Tin snips need something to hold their sprung handles shut in a tool roll, and the thumb of the working hand must be able to free it. It turns on a 5 mm screw in one handle, where 2.2 mm between the handle's face and the screw head is shared with a wave washer that works in about 0.7 mm. On the other handle, 24 mm away when shut, stands a 6.5 mm post, 4.5 mm tall under a 9 mm head. The spring pulls post and screw apart with about 31 N; a firm squeeze brings them 1 mm closer. When free, the part must park clear of the post, within 47° of swing. Volume is 100,000 a year, for wet outdoor work.

I make the latch a flat hook, pressed from 1.5 mm C45, because that is what the screw leaves beside the washer. The washer's friction parks it.

The hook's inside radius is 3.7 mm, a little over the post's 3.25 mm, so the post drops in easily. The hook leans in by 12°, which puts the post past centre, and the spring's 31 N then seats it more firmly. The 1 mm gained by squeezing takes that load off, and the thumb can swing the plate away.

For the thumb, a tab about 10 mm long is bent up to a height of 5.3 mm. Round the 5.2 mm eye there is 3 mm of metal, ample for the die and the load. A small rib, 0.6 mm high, is embossed between eye and hook, clear of the hole and the bend. After pressing, the latch is hardened against wear and nickel plated against rain.

The part in CadQuery (millimetres):

```python
"""Latch."""

from math import cos, radians, sin, tan
import cadquery as cq

EYE = (58.5, 12)
PIN_HOLE = 5.2
LATCH_T, LATCH_R, LATCH_BEND_R = 1.5, 5.6, 2.25
LATCH_REAR, LATCH_TOP, LATCH_FRONT = [(4.3, 9, 25), (4.8, 15.5, 2)], (2, 32.5, 3), (-3.3, 12, 20)
HOOK_R, HOOK_LEAN, HOOK_L, HOOK_NECK = 3.7, 12, 8.3, 21.1  # the hook leans in, so that the post sits past centre
TAB, TAB_ANGLE, TAB_L, TAB_H = (-6.5, 20.2), 65, 10.2, 5.3
RIB, RIB_L, RIB_W, RIB_H = (0, 11.5), 4.8, 2, 0.6
POST_D = 6.5


def polar(centre, length, angle):
    return centre[0] + length * cos(radians(angle)), centre[1] + length * sin(radians(angle))


def outline(workplane, corners):
    """A closed outline through corners (x, y, radius), the first of them sharp."""
    sketch = workplane.moveTo(*corners[0][:2])
    for before, (x, y, radius), after in zip(corners, corners[1:], corners[2:] + corners[:1]):
        if radius == 0:
            sketch = sketch.lineTo(x, y)
            continue
        corner = cq.Vector(x, y)
        back = (cq.Vector(*before[:2]) - corner).normalized()
        ahead = (cq.Vector(*after[:2]) - corner).normalized()
        reach = radius / tan(back.getAngle(ahead) / 2)
        start, end = corner + back * reach, corner + ahead * reach
        sketch = sketch.lineTo(start.x, start.y).tangentArcPoint((end.x, end.y), relative=False)
    return sketch.close()


def across(point, angle):
    """The upright plane through a point whose normal lies at that angle to X."""
    return cq.Plane((*point, 0), xDir=(*polar((0, 0), 1, angle + 90), 0), normal=(*polar((0, 0), 1, angle), 0))


def latch_plate():
    """The flat of the latch as far as the bend of its tab."""
    crook = (-HOOK_R, 2 * EYE[1] + POST_D / 2 + HOOK_R * (tan(radians(45 + HOOK_LEAN / 2)) - 1))
    plate = outline(
        cq.Workplane("XY"),
        [(*polar((0, 0), LATCH_R, 8), 0), *LATCH_REAR, (-HOOK_R, HOOK_NECK, 3), (*crook, HOOK_R), (*polar(crook, HOOK_L, -HOOK_LEAN), 1), LATCH_TOP,
         (*polar(TAB, TAB_L + 2.8, TAB_ANGLE), 1), (*TAB, 0), LATCH_FRONT, (*polar((0, 0), LATCH_R, 166), 0)],
    ).extrude(LATCH_T)
    return plate.union(cq.Workplane("XY").circle(LATCH_R).extrude(LATCH_T))


outer = LATCH_BEND_R + LATCH_T
tab = outline(
    cq.Workplane(across(TAB, TAB_ANGLE)),
    [(-0.5, 0, 0), (outer, 0, outer), (outer, TAB_H, 0), (LATCH_BEND_R, TAB_H, 0), (LATCH_BEND_R, LATCH_T, LATCH_BEND_R), (-0.5, LATCH_T, 0)],
).extrude(TAB_L)
rib = (
    cq.Workplane("XY")
    .center(*RIB)
    .slot2D(RIB_L + 2 * RIB_H, RIB_W + 2 * RIB_H, 90)
    .extrude(RIB_H, taper=45)
)

result = (
    latch_plate()
    .cut(cq.Workplane("XY").circle(PIN_HOLE / 2).extrude(LATCH_T))
    .union(tab)
    .union(rib.translate((0, 0, LATCH_T)))
    .cut(rib)
)
```
